Two large push keys on a toy gamepad raise and lower the car's nose. I need the key itself; the switch under it is bought.

Heights are from the gamepad's face, on the key's axis. The key works in a 13.3 mm hole. The trim round it stands 0.45 mm above the face, and the front wall's inside is at -2.1 mm. The switch's plunger is 3.5 mm across, with its top at -4 mm; it needs 1.6 N and travels 1.3 mm. The switch's case is 6 mm square, and its top is at -5.3 mm.

The key is put in from behind and must not fall out at the front. Children will lean on it with far more than 1.6 N, and that must not go through the plunger. It should still stand above the trim when pressed. Make it for 200,000 a year.

The key is a moulded ABS cup, 12.8 mm across, with 0.25 mm of play all round in its hole. Its top is at 2.6 mm. That is 2.15 mm above the trim, and 0.85 mm when pressed, so a thumb never loses it.

A flange 14.6 mm across lies behind the front wall, 0.1 mm below its inside, and keeps the key in.

In the middle a thin post meets the plunger at -4 mm. To protect the plunger, a rib 1.1 mm thick runs right across the cup and ends at the same height. After 1.3 mm of travel it lands on the switch's case, which then takes the thumb's weight. The rib also stiffens the 1.4 mm roof.

The side wall is about 1.1 mm thick and tapers slightly to the top. The top edge has a 1 mm radius for the thumb. The mould parts at the flange, out of sight.

CAD program (CadQuery, mm):

```python
"""Arm key."""

import math
import cadquery as cq


def tan(degrees):
    return math.tan(math.radians(degrees))


def wall(x0, x1, y0, y1, top, root, draft=0.6):
    """A rib with these sizes at its free edge, thicker at its root."""
    by = abs(root - top) * tan(draft)
    return (
        cq.Workplane("XY", origin=((x0 + x1) / 2, (y0 + y1) / 2, top))
        .rect(x1 - x0, y1 - y0)
        .workplane(offset=root - top)
        .rect(x1 - x0 + 2 * by, y1 - y0 + 2 * by)
        .loft(ruled=True)
    )


ARM_KEY_D = 12.8
KEY_Z = -4
KEY_FLANGE_Z = -2.2
d = ARM_KEY_D

r, top = d / 2, 2.6
key = (
    cq.Workplane("XZ")
    .polyline([
        (0, top), (r - 0.06, top), (r, KEY_FLANGE_Z), (r + 0.9, KEY_FLANGE_Z),
        (r + 0.9, KEY_FLANGE_Z - 1), (r - 1.1, KEY_FLANGE_Z - 1), (r - 1.2, top - 1.4),
        (1.3, top - 1.4), (1.2, KEY_Z), (0, KEY_Z),
    ])
    .close()
    .revolve(360, (0, 0), (0, 1))
    .faces(">Z").edges().fillet(1)
    .union(wall(0.7 - r, r - 0.7, -0.55, 0.55, KEY_Z, top - 1))  # it lands on the switch's case at full travel
)

result = key
```
